This is the rear wall of the upright column in a hydraulic ballast grab; 40 are needed a year. From the midpoint of the line between the two shell pivots, it holds pivot sleeves with 80 mm ends at 87.5 mm either side, 45 mm cylinder pins at 65 mm either side and 725 mm up, and meets a 236 mm wide top plate whose upper face is at 790 mm. Each cylinder pin loads it with 79 kN upwards, leaning 13° inwards with the shells closed, 75 mm bosses on the shells swing up to points 217 mm out and 133 mm up, a hex key must reach two M10 screws in the opposite wall (44 mm apart, 354 mm up), and a 120 × 80 mm rating plate, with rivet holes 104 × 64 mm apart, sits on the outer face at 560 mm.

The plate works in tension between the cylinder pins and the pivots. Two pins give about 153 kN upright. Across the sleeve holes 307 − 2 × 80.5 = 146 mm of width remains, so 20 mm of S355 sees 52 MPa. The pin holes bear at about 97 MPa before any outside collar helps.

Laser cutting gives the whole outline and the large holes in one pass. The pin holes are reamed after welding, so that they line up with the front wall. The sleeve holes are 80.5 for a weld gap.

The foot is rounded at 66 mm about each pivot. Above it the sides draw in to a waist, which leaves the shell bosses 33 mm at full opening; sides carried straight up from the foot would leave 26. Two 22 mm holes pass the key. Four blind 3 mm holes, 9 deep, take the rating plate's rivets.

The model, in build123d:

```python
"""Rear plate, drawn lying flat: Y runs up the column, and Z outward from the plate's inner face."""

from build123d import *

PIVOT_X = 87.5                        # shell pivots; heights below count from their line
UPPER_X, UPPER_RISE = 65, 725         # pins that the cylinders hang from
EDGE = 1                              # lead-in chamfer of bores, spigots and bushes
EYE_PIN_D = 45
FACE_T = 20
COLUMN_RISE = 790
TOP_W = 236
TOP_EDGE = 5                          # the face plates are too long for the mill: their top edge is ground to a bevel, not rounded
FOOT_R = 66
FACE_HIP, FACE_WAIST, FACE_KNEE = (148, 232, 80), (133, 165, 90), (PIVOT_X + FOOT_R, 100, 60)    # x, height, radius
SLEEVE_END_D = 80
WELD_GAP = 0.5
ACCESS_D = 22                         # key holes for the two M10 screws in the opposite wall
LABEL_RISE = 560
LABEL_RIVETS = (104, 64)
RIVET_D = 3
RIVET_HOLE_L = 9
BLOCK_RISE = 354
BLOCK_SCREW_PITCH = 44


def outline(corners, plane=Plane.XY):
    """A sketch through corners (x, y), rounded where a radius follows."""
    with BuildSketch() as sketch:
        with BuildLine():
            Polyline(*[c[:2] for c in corners], close=True)
        make_face()
        for x, y, r in (c for c in corners if len(c) == 3):
            fillet(sketch.vertices().sort_by_distance((x, y, 0))[0], r)
    return plane * sketch.sketch


def mirrored(corners):
    return [(-x, *rest) for x, *rest in reversed(corners)]


UP = (0, 0, 1)


def rims(piece, *places):
    """The round edges at these (diameter, z)."""
    return [e for e in piece.edges().filter_by(GeomType.CIRCLE)
            if any(abs(2 * e.radius - d) < 0.01 and abs(e.arc_center.Z - z) < 0.01 for d, z in places)]


def lead_in(piece, thickness, *bores):
    """Chamfers both mouths of a plate's bores."""
    chamfer(rims(piece, *[(d, z) for d in bores for z in (0, thickness)]), EDGE)


def face_plate_sketch():
    edge = [(PIVOT_X + FOOT_R, -FOOT_R, FOOT_R), FACE_KNEE, FACE_WAIST, FACE_HIP, (TOP_W / 2, COLUMN_RISE)]
    with BuildSketch() as sketch:
        add(outline(edge + mirrored(edge)))
        with GridLocations(2 * PIVOT_X, 0, 2, 1):
            Circle((SLEEVE_END_D + WELD_GAP) / 2, mode=Mode.SUBTRACT)
        with Locations((-UPPER_X, UPPER_RISE), (UPPER_X, UPPER_RISE)):
            Circle(EYE_PIN_D / 2, mode=Mode.SUBTRACT)
    return sketch.sketch


with BuildPart() as plate:
    extrude(face_plate_sketch(), FACE_T, dir=UP)
    chamfer(plate.edges().group_by(Axis.Y)[-1].sort_by(Axis.Z)[-1], TOP_EDGE)
    lead_in(plate, FACE_T, EYE_PIN_D)
    with Locations((0, BLOCK_RISE, FACE_T)), GridLocations(BLOCK_SCREW_PITCH, 0, 2, 1):
        Hole(ACCESS_D / 2)
    with Locations((0, LABEL_RISE, FACE_T)), GridLocations(*LABEL_RIVETS, 2, 2):
        Hole(RIVET_D / 2, RIVET_HOLE_L)

result = plate.part
```
